For the rotating head of a vacuum lifter we need a housing that carries the spindle's bearings.

- Bearings: two taper rollers 30210 (50 × 90 × 21.75 mm), back to back, 52 mm over the pair. Their cups are pressed in.
- A 60 × 90 × 8 mm lip seal sits in front of the forward bearing, toward the glass.
- Behind the pair, a slotted nut on the spindle needs free access. It clamps a thin steel sealing ring, which closes the rear bearing against its cup.
- The housing is welded into a 12 mm steel wall that lies 4 mm behind to 8 mm ahead of the spindle's shoulder, where the forward bearing starts.
- Two plates above and below leave 122 mm between them.
- Load: a 400 kg pane, its centre 236 mm ahead of the bearings' middle and up to 150 mm off the axis, so at most 1.1 kN m as the head tilts. It turns slowly, in dust and splashing water.

One a machine; 100 machines a year.

Bearings and seal share one outside diameter of 90 mm, but a single bore doesn't suit all three. At 89.93 mm it holds the cups by a press fit. For the seal that is 0.07 mm too tight, as its seat should be 90 H8 (90.00 to 90.05 mm): the front 10 mm of the bore is therefore opened to 90.03 mm, which also lets the forward cup pass freely. Between the cups stands a shoulder 8.5 mm wide with an 82 mm bore. It gives each cup a 4 mm ledge, and the nut pulls the pair against it.

The body is turned from S355, which welds into the wall. It is 108 mm outside, for a 9 mm wall round the cups and 7 mm of air to each plate. It is 60 mm long: 10 mm ahead of the shoulder for the seal, and ending 2 mm short of the pair's rear face so that the nut stays free.

Welding pulls a ring out of round, so the seats are finished afterwards. The bore's two ends are chamfered 1 mm to start the rear cup and the seal. Behind the seal's seat, a taper 1 mm long leads down to 89.93 mm and starts the forward cup.

The part in build123d (millimetres):

```python
"""Spindle housing; z runs to the rear, away from the glass."""

from build123d import *

ADD = Mode.ADD
CUP_TIGHT = 0.07
SMALL_BEARING, SMALL_SPAN = (50, 90, 21.75, 20, 17), 52  # ISO 355 30210 and the pair's width
SMALL_SEAL = (60, 90, 8)
SEAL_SEAT = 90.03  # 90 H8: 90.00 to 90.05
SMALL_HOUSING_D = 108
SEAT_SHOULDER = 4


def figure(corners):
    """A flat face through corners (x, y); a third number rounds that corner."""
    face = Face(Wire.make_polygon([c[:2] for c in corners]))
    for c in corners:
        if len(c) > 2 and c[2]:
            face = face.fillet_2d(c[2], [face.vertices().sort_by_distance((c[0], c[1], 0))[0]])
    return face if face.normal_at().Z > 0 else -face


def turned(profile, mode=ADD):
    """Revolves the section (radius, z) about z."""
    add(Solid.revolve(Plane.XZ * figure(profile), 360, Axis.Z), mode=mode)


def housing_profile(bearing, span, outside, seal):
    """Seats for two taper roller bearings back to back and a lip seal; z = 0 is the shaft's shoulder."""
    seat, front, wide, z0, z1 = (bearing[1] - CUP_TIGHT) / 2, SEAL_SEAT / 2, bearing[2], -seal - 2, span - 2
    return [(front + 1, z0), (outside / 2 - 1, z0), (outside / 2, z0 + 1), (outside / 2, z1 - 1), (outside / 2 - 1, z1), (seat + 1, z1), (seat, z1 - 1),
            (seat, span - wide), (bearing[1] / 2 - SEAT_SHOULDER, span - wide), (bearing[1] / 2 - SEAT_SHOULDER, wide), (seat, wide), (seat, 1), (front, 0), (front, z0 + 1)]


with BuildPart() as part:
    turned(housing_profile(SMALL_BEARING, SMALL_SPAN, SMALL_HOUSING_D, SMALL_SEAL[2]))

result = part.part
```
